- Toothed pulley that drives the hollow input shaft of a robot's forearm-roll reducer; 1,000 a year.
- Distances run inward from the shaft's free end. The shaft is 64 mm across. Its key is 5 mm wide, stands 2 mm proud and lies from 2 to 23 mm.
- The belt has 5 mm HTD pitch, is 9 mm wide and 450 mm long, and runs from 2 to 11 mm.
- The driving pulley has 30 teeth, at 126.7 mm centres. This one must turn 1.6 times slower. The driver's only flange guards the belt's edge nearest the shaft's end.
- A fixed reducer face stands at 28 mm, a cover 2 mm beyond the shaft's end. The chamber is 92 mm across.
- Torque is 2 N m, 6.1 at peak, at 3,500 rpm, in a closed dry case.

A ratio of 1.6 from 30 teeth needs 48, which gives 75.3 mm over the tips. I turn the pulley from aluminium 6061-T6, mill the grooves, broach the keyway and anodise it.

The toothed face is 11 mm wide for the 9 mm belt. The driver guards the outer edge, so one 80 mm flange on the inner side completes the guidance over this short span.

The large bore leaves a thin rim: 3.5 mm under a groove, and 1.2 mm where one groove lies over the keyway. The peak belt pull is only 6.1 ÷ 0.038 = 160 N. The set screw therefore goes elsewhere, into a plain hub 79 mm across and 10 mm long. There an M4 has 5.2 mm of metal above the keyway and bears on the key.

The pulley is 22.5 mm long and ends 4.5 mm short of the fixed reducer face.

The part in FreeCAD (millimetres):

```python
"""J4 input pulley. z = 0 is the hub's inner end, 23.5 mm in from the shaft's free end, and z runs outward to that end."""

import math
import FreeCAD as App
import Part
from FreeCAD import Vector

BELT_PITCH = 5
J4_LARGE = 48
KEYS = {3: (1.2, 1.4), 5: (2, 2.3), 6: (2.5, 2.8)}  # DIN 6885, by width: height above the shaft, depth in the hub


def broken(*profile, edge):
    """A turned profile of (radius, z), anticlockwise, with a lead-in on each square outside corner."""
    out = []
    for k, here in enumerate(profile):
        a, b = (Vector(*profile[i % len(profile)]) - Vector(*here) for i in (k - 1, k + 1))
        if b.cross(a).z > 0 and abs(a.dot(b)) < 1e-6 and min(a.Length, b.Length) > 2.5 * edge:
            out += [(here[0] + v.x * edge / v.Length, here[1] + v.y * edge / v.Length) for v in (a, b)]
        else:
            out.append(here)
    return out


def turned(profile):
    spots = [Vector(r, 0, z) for r, z in profile]
    section = Part.Face(Part.makePolygon(spots + spots[:1]))
    return section.revolve(Vector(0, 0, 0), Vector(0, 0, 1), 360)


GROOVE_R, GROOVE_DEPTH, PULLEY_FACE, PULLEY_FLANGE = 1.65, 2.15, 11, 1.5  # HTD 5M

# From z = 0: the hub, then the teeth. The one flange is at the hub.
teeth = J4_LARGE
bore = 64
hub = 79
hub_length = 10
flange = 80
screw = 4
key = 5

r = round(teeth * BELT_PITCH / math.tau - 0.57, 2)
teeth_from = hub_length + PULLEY_FLANGE
end = teeth_from + PULLEY_FACE

blank = turned(broken(
    (bore / 2 + 0.01, 0),
    (hub / 2, 0),
    (hub / 2, hub_length),
    (flange / 2, hub_length),
    (flange / 2, teeth_from),
    (r, teeth_from),
    (r, end),
    (bore / 2 + 0.01, end),
    edge=0.3,
))

# The set screw sits in the hub
set_screw = Part.makeCylinder(screw / 2, hub / 2 - bore / 2 + 3, Vector(bore / 2 - 2, 0, hub_length / 2), Vector(1, 0, 0))

# A tooth groove, round at its floor and open to the outside
floor = r - GROOVE_DEPTH
centre = floor + GROOVE_R
outside = floor + 8
a = Vector(centre, GROOVE_R, teeth_from)
b = Vector(centre, -GROOVE_R, teeth_from)
c = Vector(outside, -GROOVE_R, teeth_from)
d = Vector(outside, GROOVE_R, teeth_from)
outline = Part.Wire([
    Part.Arc(a, Vector(floor, 0, teeth_from), b).toShape(),
    Part.LineSegment(b, c).toShape(),
    Part.LineSegment(c, d).toShape(),
    Part.LineSegment(d, a).toShape(),
])
groove = Part.Face(outline).extrude(Vector(0, 0, PULLEY_FACE))
grooves = [groove.rotated(Vector(0, 0, 0), Vector(0, 0, 1), k * 360 / teeth) for k in range(teeth)]

keyway = Part.makeBox(bore / 2 + KEYS[key][1], key, 100, Vector(0, -key / 2, -50))

wheel = blank.cut(set_screw).cut(grooves).cut(keyway)

result = wheel.removeSplitter()
Part.show(result)
```
